A puzzle cube's corner block shows three faces, and one cover forms all of them. Sizes are from the cube's middle along x, y and z.

- The shell below is open at 26.6 mm on all three sides. Its walls start at 9.4 mm and are 1 mm thick, with a raised ridge for joining 0.7 mm in from the outside.
- Outer faces are at 27.9 mm. Neighbouring blocks end at 9.2 mm.
- Each face carries a 15.2 mm square sticker centred at 18.5 mm both ways, and must be flat and free of mould marks.
- Magnets behind the cover must never be reached, and a hand may pull on it with 50 N.
- Fingers flick these edges all day, so nothing may feel sharp.

1.6 million are made a year, in one colour.

Nobody should ever open this cover, so it is welded and has no clips. ABS suits that, as the shell below is ABS too. Along the two edges of each face that rest on the shell, the inside keeps a flat band 1.5 mm wide, which meets the ridge. The weld still has to be tested at 50 N.

The cap is 18.5 mm along each side. It is 1.3 mm thick at the band and 1.0 mm over the middle, where a shallow recess with sloping sides thins it. All outer edges are rounded to 1 mm for the fingers. That still leaves a 16.5 mm flat on each face for the 15.2 mm sticker.

The three faces are all visible, so the gate needs a place of its own. A 1.6 mm post hangs inside the cap, parallel to the diagonal, and the plastic enters through its end. The post is drafted like the rest. It is about 1.8 mm thick where it joins a face of only 1.0 mm, so that face may sink there, under the sticker; the first mouldings must be checked for flatness. A post thin enough to spare the face, about 0.6 mm, would freeze before the face is packed. So this one stays thick, and the moulder holds the pressure until it has set.

The cap pulls straight off the core along the diagonal, and this sets the slope of the recess's sides. At 50° from square to the face the straight sides come free, but not the rounded corner where the two bands meet: there the core would hold the cap by 0.07 mm. That corner needs more than 54.7°, so the sides lean 60°.

The part in CadQuery (millimetres):

```python
"""Corner cap."""

import cadquery as cq

SIZE = 56
FILM = 0.1  # sticker
CAP = 1.3  # purple band at the side of a block
ROUND = 1  # edges of the caps
MID = 9.2  # half the width of the middle layer
PLAY = 0.2  # between pieces that slide
WALL, DRAFT, RAMP = 1, 0.7, 60  # RAMP: flanks of the recess inside a cap, over 54.7 to pull along the diagonal
FACE = SIZE / 2 - FILM
RIM = FACE - CAP  # where the caps sit on the bodies
OUT = MID + PLAY  # where an outer layer begins
POST_D, POST_AT, POST_END = 1.6, 9.3, 26  # the cap's gate post
DIAGONAL = cq.Plane((0, 0, 0), (-1, -1, 2), (1, 1, 1))  # a corner lies between +x, +y and +z

side = FACE - OUT - 2 * (CAP + PLAY)
recess = (
    cq.Workplane("XY", origin=((OUT + FACE) / 2, (OUT + FACE) / 2, RIM))
    .placeSketch(cq.Sketch().rect(side, side).vertices().fillet(ROUND))
    .extrude(CAP - WALL, taper=RAMP)
)
# post that takes the gate off the faces
post = (
    cq.Workplane(DIAGONAL)
    .workplane(offset=POST_END)
    .moveTo(POST_AT, 0)
    .circle(POST_D / 2)
    .extrude(FACE, taper=-DRAFT)
)

hollow = cq.Workplane("XY").box(2 * RIM, 2 * RIM, 2 * RIM)
for k in range(3):
    hollow = hollow.union(recess.rotate((0, 0, 0), (1, 1, 1), 120 * k))
hollow = hollow.cut(post)

cap = (
    cq.Workplane("XY", origin=(OUT, OUT, OUT))
    .box(FACE - OUT, FACE - OUT, FACE - OUT, centered=False)
    .edges()
    .fillet(ROUND)
    .cut(hollow)
)

result = cap
```
